Four capacitor cans, 44.5 mm across and at 47.5 mm pitch, stand in a row with boards 3 mm thick and 44.5 mm wide between them, and this part binds the row into one block that can be lifted and clamped by its ends. It goes once round the row with 100 N of tension, and its ends are joined at the back by a crimped steel seal, 11 mm long, which wraps both layers and reaches behind them. The cans may be live and run at 70 to 80 °C; 20,000 a year are used.

Because the cans may be live, the band should insulate, and it must lie flat along cans and boards. Polyester strapping does both. It comes on a coil, is laid round the row, tensioned, sealed and cut, so it needs no tool of its own.

I take 9.5 x 0.5 mm, a size for which seals are sold. At 100 N the stress is 100 / 4.75 = 21 MPa, which is low for strapping. So the band won't break, but it will slacken: polyester begins to soften at about 70 to 80 °C, just where the cans run, and a good part of the 100 N will go. How much stays is open. Before release, a strapped row must be kept at 80 °C until its tension settles, then lifted by its ends hot and again cold, and no can or board may slip.

The band runs straight along the sides and round the two end cans. The boards are as wide as the cans, so it touches every piece of the row.

The ends overlap by 18 mm, which leaves over 3 mm on each side of the seal. I put the lap in the hollow between two cans, beside a board, because there the seal has room to close behind the band.

CAD program (build123d, mm):

```python
"""Strap."""

from math import atan2, cos, sin
from build123d import *

CANS = 4
CAN_R = 22.25
BOARD_T = 3
PITCH = 2 * CAN_R + BOARD_T
CAN_X = [(i - (CANS - 1) / 2) * PITCH for i in range(CANS)]
STRAP_W = 9.5
STRAP_T = 0.5
STRAP_LAP = 18
LAP_GAP = 0.04


def strap_line():
    """Taut round the end cans and along the inner cans and the boards, lapped at the back."""
    x, r = CAN_X[-1], CAN_R + STRAP_T / 2
    edge, lap = r - x, r + STRAP_T + LAP_GAP
    angle = 2 * atan2(lap, r)
    leaves = (r * cos(angle) - x, r * sin(angle))
    with BuildLine() as line:
        Line((edge, r), (x, r))
        ThreePointArc((x, r), (x + r, 0), (x, -r))
        Line((x, -r), (-x, -r))
        ThreePointArc((-x, -r), (-x - r, 0), leaves)
        FilletPolyline(leaves, (edge, lap), (edge + STRAP_LAP, lap), radius=r)
    return line.wire()


line = strap_line()
thickness = STRAP_T
width = STRAP_W
plane = Plane.XY

with BuildPart() as strip:
    with BuildSketch(plane):
        trace(line, thickness)
    extrude(amount=width / 2, both=True)

result = strip.part
```
